- Carries a racing drone's camera, radio receiver and canopy hinge at the nose.
- Datum: craft centre on the deck's top; x across, nose toward -y.
- Two M3 screws rise 5 mm through the deck at (±15, -25). Forward of y -29.5 there is no deck, and between x ±10.5 there is none forward of y -20.
- Camera: 14 mm high, 4.5 g, an M2 thread in each side. Its body is 13.5 mm wide, and 14 mm over the 4.4 mm round bosses at those threads; its back is 8 mm behind the tilt axis. Tilt axis at y -33.5, z 17.3. It must tilt at least 30 to 50 degrees up, hold by friction, and stop before it hits anything.
- Receiver: 10 x 10 mm, under the camera at y -34.5.
- Canopy: turns on two M3 shoulder screws at y -44, z -1.5, seated at x ±10.7. At 95 degrees open, its nose edge hangs 4 to 11 mm below that axis and needs a stop.
- Inside the canopy, x ±10.4 is free at camera height.
- Nose-first crashes. All four M3 screws are undone for repairs; 3,000 a year.

One moulding holds camera and hinge in line, and glass-filled nylon gives thin walls the stiffness for a nose-first knock.

Two cheeks, 1.6 mm thick, stand 14 mm apart at the tilt axis. M2 screws through 2.2 mm holes clamp the camera between them, and their heads still clear the canopy. Ledges inside the cheeks stop the camera at 25 and 55 degrees. A 1.6 mm shelf between the cheeks takes the receiver.

All four M3 threads are brass inserts in 4 mm bores, since these screws are undone in service. Two sit in 7.2 mm bosses on the deck, 5 mm high to match the screws. Two sit in 7 mm lugs that end at x ±10.7. Under each lug a heel catches the open canopy's edge flat.

The cheeks lean by half a degree so the part leaves its mould.

The model, in build123d:

```python
"""Front mount. Heights count from the underside of the battery strap, so the deck's top is at z 13 (DECK)."""

from math import cos, radians, sin, tan
from build123d import *

STRAP_T, PAD_T, BOTTOM_T, ARM_T, MIDDLE_T = 1, 3, 2, 5, 2
BOTTOM_Z = STRAP_T + PAD_T
ARM_Z = BOTTOM_Z + BOTTOM_T
ARM_TOP = ARM_Z + ARM_T
DECK = ARM_TOP + MIDDLE_T
M2_CLEAR = 2.2
M3_CLEAR = 3.2
LUG_SCREW = (15, 25)
DRAFT = 1
PIVOT_Y = -44
PIVOT_Z = 11.5
NOSE_NOTCH = [(0, 9.3), (8.9, 12.8), (11, 9.3)]
CANOPY_SWING = 95  # past its balance, so that it stays open
CAMERA_Y = -33.5
CAMERA_Z = 30.3
TILT_RANGE = (25, 55)
CAMERA_W = 14
CAMERA_BACK = 8
CHEEK_T, SHELF_T, SHELF_Y, LEDGE_X = 1.6, 1.6, (-40.1, -28.5), 5.6
CHEEK_OUTLINE = [(-24.5, DECK), (-30, 31.5), (-32, 33.8), (-35, 33.8), (-40.5, 26), (-44, 14.5), (-44, DECK)]
MOUNT_LEG = [(7.2, -32.5), (12, -32.5), (16.5, -27.5), (14, -22), (7.2, -24.5)]
LEG_T, BOSS_D, BOSS_H, INSERT_D, INSERT_L = 3.6, 7.2, 5, 4, 4
LUG_D, LUG_X, LUG_CHAMFER = 7, (5, 10.7), 0.6
HEEL_X, HEEL_Y, HEEL_Z, HEEL_TIP_Y = (5.3, 8.4), (-46, -38), 3.6, -41


def drafted(points, plane, height, draft=DRAFT):
    """A prism on that outline which narrows by its draft, with sharp corners."""
    foot = Wire.make_polygon([(*p, 0) for p in points])
    way = 1 if Face(foot).normal_at().Z > 0 else -1
    top = []
    for a, b, c in zip(points[-1:] + points, points, points[1:] + points[:1]):
        m, n = (Vector(p[1] - q[1], q[0] - p[0]).normalized() * way for p, q in ((a, b), (b, c)))
        top.append(Vector(*b, height) + (m + n) * (abs(height) * tan(radians(draft)) / (1 + m.dot(n))))
    low = [Vector(*p) for p in points]
    sides = [Face(Wire.make_polygon([low[k - 1], low[k], top[k], top[k - 1]])) for k in range(len(points))]
    return plane * Solid(Shell([Face(foot), Face(Wire.make_polygon(top)), *sides])).fix()


def turned(profile):
    """A solid of revolution about z from (radius, height) corners."""
    with BuildPart() as part:
        with BuildSketch(Plane.XZ):
            Polygon(*profile, align=None)
        revolve(axis=Axis.Z)
    return part.part


def pin(d, height, plane, draft=DRAFT):
    """A round boss or core pin that narrows by its draft."""
    return Solid.make_cone(d / 2, d / 2 - height * tan(radians(draft)), height, plane)


def level(z, x=0, y=0):
    return Plane(origin=(x, y, z))


def facet_plane(corners, inside):
    a, b, c = map(Vector, corners)
    normal = (b - a).cross(c - a)
    return Plane(a, z_dir=normal if normal.dot(a - Vector(inside)) > 0 else -normal)


def on_camera(forward, up, tilt):
    """Where a point of the camera lies (y, z) at that tilt."""
    c, s = cos(radians(tilt)), sin(radians(tilt))
    return CAMERA_Y - forward * c + up * s, CAMERA_Z + forward * s + up * c


def camera_bore(side):
    return Solid.make_cylinder(M2_CLEAR / 2, 10, Plane((side * (CAMERA_W / 2 - 0.5), CAMERA_Y, CAMERA_Z), z_dir=(side, 0, 0)))


def insert_bore(side):
    return Solid.make_cylinder(INSERT_D / 2, 10, Plane((side * (LUG_X[0] - 0.5), PIVOT_Y, PIVOT_Z), z_dir=(side, 0, 0)))


def heel():
    """The stop under each pivot lug, on which the lip of the open canopy's nose lies flat."""
    (left, right), (front, back), swung = HEEL_X, HEEL_Y, Pos(0, PIVOT_Y, PIVOT_Z) * Rot(CANOPY_SWING, 0, 0)
    lip = [(swung * Pos(x, y, z - PIVOT_Z)).position for (x, z), y in ((NOSE_NOTCH[0], 0), (NOSE_NOTCH[1], 0), (NOSE_NOTCH[0], -LUG_D))]
    inside = (right, HEEL_TIP_Y, PIVOT_Z)
    with BuildPart() as stop:
        add(drafted([(left, front), (right, front), (right, back), (left, back)], level(PIVOT_Z), HEEL_Z - PIVOT_Z))
        for corners in (lip, ((left, back, PIVOT_Z), (right, back, PIVOT_Z), (left, HEEL_TIP_Y, HEEL_Z))):
            split(bisect_by=facet_plane(corners, inside), keep=Keep.BOTTOM)
    return stop.part


lean = tan(radians(DRAFT / 2))
inner = CAMERA_W / 2 - (CAMERA_Z - DECK) * lean
outer = CAMERA_W / 2 + CHEEK_T + (CAMERA_Z - DECK) * lean
belly, (low, high) = -CAMERA_W / 2, TILT_RANGE
# The camera's end stops: a saddle under its belly and a post behind its back.
saddle = [on_camera(3.4, belly, low), on_camera(2.1, belly, low), on_camera(-2.3, belly, high), on_camera(-5, belly, high)]
post = [on_camera(-CAMERA_BACK, belly, low), on_camera(-CAMERA_BACK, -4, low), on_camera(-CAMERA_BACK - 1.2, -4.3, low)]
with BuildPart() as cheek:
    with BuildSketch(Plane.YZ.offset(inner)):
        Polygon(*CHEEK_OUTLINE, align=None)
    extrude(amount=outer - inner)
    split(bisect_by=Plane((inner, 0, DECK), z_dir=(1, 0, -lean)))
    split(bisect_by=Plane((outer, 0, DECK), z_dir=(-1, 0, -lean)))
with BuildPart() as ledge:
    with BuildSketch(Plane.YZ.offset(LEDGE_X)):
        for top in (saddle, post):
            Polygon((top[0][0] - 0.3, DECK), *top, (top[-1][0] + 0.3, DECK), align=None)
    extrude(amount=CAMERA_W / 2 + 0.5 - LEDGE_X)
    split(bisect_by=Plane((LEDGE_X, 0, DECK), z_dir=(1, 0, -2 * lean)))
with BuildPart() as mount:
    add([cheek.part, ledge.part])
    add(drafted([(0, SHELF_Y[0]), (inner + 1, SHELF_Y[0]), (inner + 1, SHELF_Y[1]), (0, SHELF_Y[1])], level(DECK), SHELF_T, 0))
    add(drafted(MOUNT_LEG, level(DECK), LEG_T))
    foot = level(DECK, LUG_SCREW[0], -LUG_SCREW[1])
    add(pin(BOSS_D, BOSS_H, foot))
    lug = turned([(0, LUG_X[0]), (LUG_D / 2, LUG_X[0]), (LUG_D / 2, LUG_X[1] - LUG_CHAMFER), (LUG_D / 2 - LUG_CHAMFER, LUG_X[1]), (0, LUG_X[1])])
    add(Plane((0, PIVOT_Y, PIVOT_Z), z_dir=(1, 0, 0)) * lug)
    rib = LUG_X[1] - LUG_CHAMFER
    add(drafted([(HEEL_X[0], PIVOT_Y), (rib, PIVOT_Y), (rib, HEEL_Y[1]), (HEEL_X[0], HEEL_Y[1])], level(PIVOT_Z), DECK - PIVOT_Z, 0))
    add(drafted([(inner + 1, PIVOT_Y), (rib, PIVOT_Y), (rib, MOUNT_LEG[0][1] + 3), (inner + 1, MOUNT_LEG[0][1] + 3)], level(DECK), BOSS_H))
    add(heel())
    add([Solid.make_cylinder(INSERT_D / 2, INSERT_L, foot), Solid.make_cylinder(M3_CLEAR / 2, BOSS_H, foot), camera_bore(1), insert_bore(1)], mode=Mode.SUBTRACT)
    mirror(about=Plane.YZ)

result = mount.part
```
